A solar robot for children needs a face under the front of its head: a stern, pointed one, with a visor and a chin that read clearly without paint. Measure x across, y up from the head's top surface and z forward.

It mounts on the neck, whose flat front is at z = 7.4. Two pegs, 4.2 mm long, stand out of it at x = ±6, y = −17.6. They are 2.6 mm thick for their first 1.6 mm and 2.5 mm beyond. They have no barbs, so the grip is yours to provide. A child's thumb must close it and fingers must get it off.

A rib inside the head comes down to y = −14.5 on the centre line, with its back at z = 15.7. Use it as a stop if you can: the head goes on from above after the face, and comes off before it. The head hides everything above about y = −15. Below, the robot's chest slopes from (z = 8, y = −27) to (z = 22, y = −32.5). 200,000 a year.

Friction alone must hold the face, and mouldings scatter, so a plain tight hole would be loose on one robot and stuck on the next. Each socket is instead 0.15 mm over the peg's thick root, with three crush ribs that stand 0.04 mm into it.

The head's rib is the second safeguard. The front leans back 7° from the nose, and just above the rib's end it passes only 0.16 mm behind the rib, so the face can't creep off its pegs.

The block is an ABS shell with walls of 1.0 to 1.4 mm, open at the back and moulded without slides. Only the sockets' floors miss that: behind the swept visor they thin to 0.6 mm at their upper outer edge. Before the mould is cut, the sockets must be made 5.2 mm deep instead of 5.7, which leaves 1.1 mm there and still clears the 4.2 mm pegs. Its front is a shallow V, swept back 13.5° on each side. Visor and chin are sunk 0.4 mm, enough to throw a shadow. The back edge lies on the neck at z = 7.4 and then slopes forward to clear the chest; the mould parts along it. The gate goes on the top edge, which the head hides.

The model, in CadQuery:

```python
"""Face block."""

from math import atan2, cos, radians, sin, tan
import cadquery as cq

WALL = 1.3
SOCKET_WALL = 1.15
DRAFT, RIB_DRAFT = 1.0, 0.6
LEAD = 0.3  # lead-in on pegs, shafts and bores
CRUSH, CRUSH_RIBS, CRUSH_RIB_D = 0.04, 3, 0.6  # where friction alone holds a peg, crush ribs stand CRUSH into it
SEAT = 1.6  # straight length of a push fit; the rest is relieved, and has draft
SPIN = 0.15
FAR = 40  # reach of cuts that go right through


def polar(radius, angle, centre=(0, 0)):
    return centre[0] + radius * cos(radians(angle)), centre[1] + radius * sin(radians(angle))


NECK, NECK_RIM = (11, -7.4, 10.6), -17.6  # half width, front, rear
FACE_PEG_X, FACE_PEG_D, FACE_PEG_L = 6, 2.6, 4.2
FACE = [(-14.7, -13, 1.5), (-14.7, -21.5, 1.6), (-7, -22.3, 0.3), (-5.5, -26.2, 2), (-5.3, -28.2, 0.6), (0, -29.3, 2), (5.3, -28.2, 0.6), (5.5, -26.2, 2), (7, -22.3, 0.3), (14.7, -21.5, 1.6), (14.7, -13, 1.5)]
NOSE, NOSE_SWEEP, NOSE_LEAN = (-22, 16.5), 13.5, 7
FACE_RIM = [(-34, 14), (-28, 14), (-22.6, -NECK[1]), (-8, -NECK[1])]
VISOR = [(-13.2, -14.4, 0.5), (-13.2, -20.2, 0.8), (0, -21.8, 0.5), (13.2, -20.2, 0.8), (13.2, -14.4, 0.5)]
CHIN = [(-8, -25.6, 0), (0, -27.5, 0), (8, -25.6, 0), (8, -31, 0), (-8, -31, 0)]
RELIEF = 0.4


def rise(length, angle=DRAFT):
    return abs(length) * tan(radians(angle))


def under(line, depth=60):
    """All that lies under a line of points, as an outline."""
    return [*line, (line[-1][0], line[-1][1] - depth), (line[0][0], line[-1][1] - depth)]


def outline(points, plane="XY", z=0, inset=0):
    """A wire of straight sides and round corners, moved in by inset."""
    corners = [cq.Vector(p[0], p[1], 0) for p in points]
    sense = 1 if sum(a.cross(b).z for a, b in zip(corners, corners[1:] + corners[:1])) > 0 else -1
    bends = []
    for k, corner in enumerate(corners):
        come = (corner - corners[k - 1]).normalized()
        go = (corners[(k + 1) % len(corners)] - corner).normalized()
        turn = atan2(come.cross(go).z, come.dot(go))
        inward = cq.Vector(-come.y - go.y, come.x + go.x, 0).normalized() * sense
        radius = points[k][2] and max(points[k][2] - (inset if turn * sense > 0 else -inset), 0.15)
        bends.append((corner + inward * (inset / cos(turn / 2)), radius * tan(abs(turn) / 2), come, go, abs(turn)))
    marks = []
    for k, (corner, reach, come, go, turn) in enumerate(bends):
        reach *= min(1, *(0.98 * (corner - other).Length / (reach + far + 1e-9) for other, far, *_ in (bends[k - 1], bends[(k + 1) % len(bends)])))
        arc = (corner - come * reach, corner + (go - come).normalized() * (reach * tan(turn / 4)), corner + go * reach)
        marks.append([(p.x, p.y) for p in arc])
    path = cq.Workplane(plane).workplane(offset=z).moveTo(*marks[-1][2])
    for point, (start, middle, end) in zip(points, marks):
        path = path.lineTo(*start)
        if point[2]:
            path = path.threePointArc(middle, end)
    return path.close()


def drafted(points, z0, z1, inset=0, draft=DRAFT):
    """An outline drawn from z0 to z1, narrowing by the draft."""
    levels = [(z0, inset), (z1, inset + rise(z1 - z0, draft))]
    wires = [outline(points, z=z, inset=step).val() for z, step in levels]
    return cq.Workplane(obj=cq.Solid.makeLoft(wires, True))


def turned(profile, at=(0, 0)):
    """A profile of (radius, z) revolved about the upright axis through at."""
    return (
        cq.Workplane("XZ", origin=(*at, 0))
        .polyline([(0, profile[0][1]), *profile, (0, profile[-1][1])])
        .close()
        .revolve(360, (0, 0, 0), (0, 1, 0))
    )


def boss(at, d, root, tip, draft=DRAFT):
    """A round boss, d across at its tip."""
    return turned([(d / 2 + rise(tip - root, draft), root), (d / 2, tip)], at)


def ribbed_socket(body, at, d, mouth, end):
    """A hole along z that holds a plug on crush ribs, which give to a thumb and still grip when the mouldings scatter."""
    r, seat = (d + SPIN) / 2, mouth + SEAT
    body = body.cut(turned([(r + LEAD, mouth), (r, mouth + LEAD), (r, seat), (r - rise(end - seat, RIB_DRAFT), end)], at))
    r = CRUSH_RIB_D / 2
    for k in range(CRUSH_RIBS):
        centre = polar(d / 2 - 2 * CRUSH + r, 90 + 360 * k / CRUSH_RIBS, at)
        body = body.union(turned([(r / 2, mouth + LEAD), (r, mouth + 2 * LEAD), (r, end)], centre))
    # a narrow land on each rib
    return body.cut(cq.Workplane("XY", origin=(*at, mouth)).circle(d / 2 - CRUSH).extrude(end - mouth))


def face_front(back=0.0):
    """All that lies behind the face's V, which is set back by so much."""
    lean = cq.Plane(
        origin=(0, *NOSE),
        xDir=(1, 0, 0),
        normal=(0, -cos(radians(NOSE_LEAN)), sin(radians(NOSE_LEAN))),
    )
    side = -back - rise(20, NOSE_SWEEP)
    return outline([(-20, side, 0), (0, -back, 1), (20, side, 0), (20, -20, 0), (-20, -20, 0)], lean, -20).extrude(40)


def face_body(wall=0.0):
    block = drafted(FACE, -NECK[1] - wall, NOSE[1] + 2, inset=wall * 0.9)
    return block.intersect(face_front(wall * 1.1))


rim = -NECK[1]
relief = (
    outline(VISOR, z=rim).extrude(NOSE[1] + 3 - rim)
    .union(outline(CHIN, z=rim).extrude(NOSE[1] + 3 - rim))
    .cut(face_front(RELIEF))
)

pegs = [(side * FACE_PEG_X, NECK_RIM) for side in (-1, 1)]
left, right = [boss(at, FACE_PEG_D + 2 * SOCKET_WALL, NOSE[1], rim) for at in pegs]
sockets = left.union(right).intersect(face_front(WALL * 0.8))

face = (
    face_body()
    .cut(face_body(WALL))
    .cut(relief)
    .union(sockets)
    .cut(cq.Workplane("YZ").polyline(under(FACE_RIM)).close().extrude(FAR, both=True))
)
for at in pegs:
    face = ribbed_socket(face, at, FACE_PEG_D, rim, rim + FACE_PEG_L + 1.5)

result = face
```
